A carriage wraps round a beam, and at its back two upright aluminium frames, 5 mm thick, have to be held 258 mm apart by a cross-piece at the top and another at the bottom. Both frames have a 5.5 mm hole on the cross-piece's axis, 10 mm in from their rear edges and 14 mm from their ends.

From behind, a 2 mm sheet cover is fixed to it at 95 mm to one side of its middle and 45 mm to the other. At the bottom one a cable-chain bracket, 3 mm thick, goes on by the same two points and hangs down from there; allow 100 N down, 72 mm behind the cover and 50 mm from the cross-piece's middle, on the side of the 95 mm point. The beam's rear face is 44 mm in from the frames' rear edges and slides past. The same piece should serve top and bottom. That makes 80 a year.

Everything here is settled by screws, so I want a bar thick enough to thread from two directions. It is 20 x 20 mm 6061 bar, sawn to 258 mm. Centred 10 mm in from the frames' rear edges it comes flush with them, so the cover lies flat, and 24 mm stays free to the beam.

Each end has an M5 thread 13 mm deep. A 16 mm screw through the 5 mm frame uses 11 of it. Two M5 holes go right through from back to front at 95 mm to one side and 45 to the other; the end threads stop far short of them.

The chain's 100 N at 72 mm is about 7 N m. The bracket tips about the bar's lower edge, 10 mm below the screws, so the two together are pulled with roughly 720 N. The load hangs 45 mm from one screw and 95 mm from the other, so the nearer one takes about 490 N. A 16 mm screw through bracket and cover has 11 mm of thread in the aluminium, which holds that easily. Because the section is square and the holes go through, one piece fits both places.

CAD program (build123d, mm):

```python
"""X tie bar. The origin is in its middle; x runs along it, and z (UP here) points from back to front as fitted."""

from types import SimpleNamespace
from build123d import *

OVERTRAVEL = 12  # from the end of the cutting area to the buffer: the way to stop from full speed
X_BELLOWS = SimpleNamespace(w=(-242, 103), v=(-192, 210), fold=36, folds=63, rod=167)
FRAME_T = 5
TIE = 20
X = SimpleNamespace(name="X", base="frame", body="arm", frame=Plane((-2140, 2380, 1250), x_dir=(1, 0, 0), z_dir=(0, -1, 0)), length=4280, width=200,
                    at=2885, travel=(-2575 - OVERTRAVEL, 1085 + OVERTRAVEL), collar=268, back=44, block_u=80, low=-210, high=236, rail=4220, bellows=X_BELLOWS, slot=-70, stop=105)
HANGER_SCREWS_X = (650, 790)
PITCH = {2: 0.4, 3: 0.5, 4: 0.7, 5: 0.8, 6: 1, 8: 1.25, 10: 1.5, 12: 1.75, 16: 2, 20: 2.5}
UP, DOWN, RIGHT, LEFT, BACK, FRONT = (Vector(v) for v in ((0, 0, 1), (0, 0, -1), (1, 0, 0), (-1, 0, 0), (0, 1, 0), (0, -1, 0)))
HIGH = (Align.CENTER, Align.CENTER, Align.MAX)
BOTH = (-1, 1)


def at(point, normal=UP, x_dir=None):
    return Location(Plane(point, x_dir=x_dir, z_dir=normal))


def drill(points, normal, d, depth):
    with Locations(*[at(p, normal) for p in points]):
        Cylinder(d / 2, depth, align=HIGH, mode=Mode.SUBTRACT)


def tap(points, normal, m, depth, pitch=None):
    """A blind thread, with its core hole three pitches deeper."""
    pitch = pitch or PITCH[m]
    drill(points, normal, m, depth)
    drill(points, normal, round(m - pitch, 1), depth + 3 * pitch)


def tie_screws(a):
    return [x - X.frame.origin.X - X.at for x in HANGER_SCREWS_X] if a is X else [-50, 50]


a = X

half = a.collar / 2 - FRAME_T
with BuildPart() as bar:
    Box(2 * half, TIE, TIE)
    for s in BOTH:
        tap([(s * half, 0, 0)], RIGHT * s, 5, 13)
    drill([(u, 0, TIE / 2) for u in tie_screws(a)], UP, 5, TIE)

result = bar.part
```
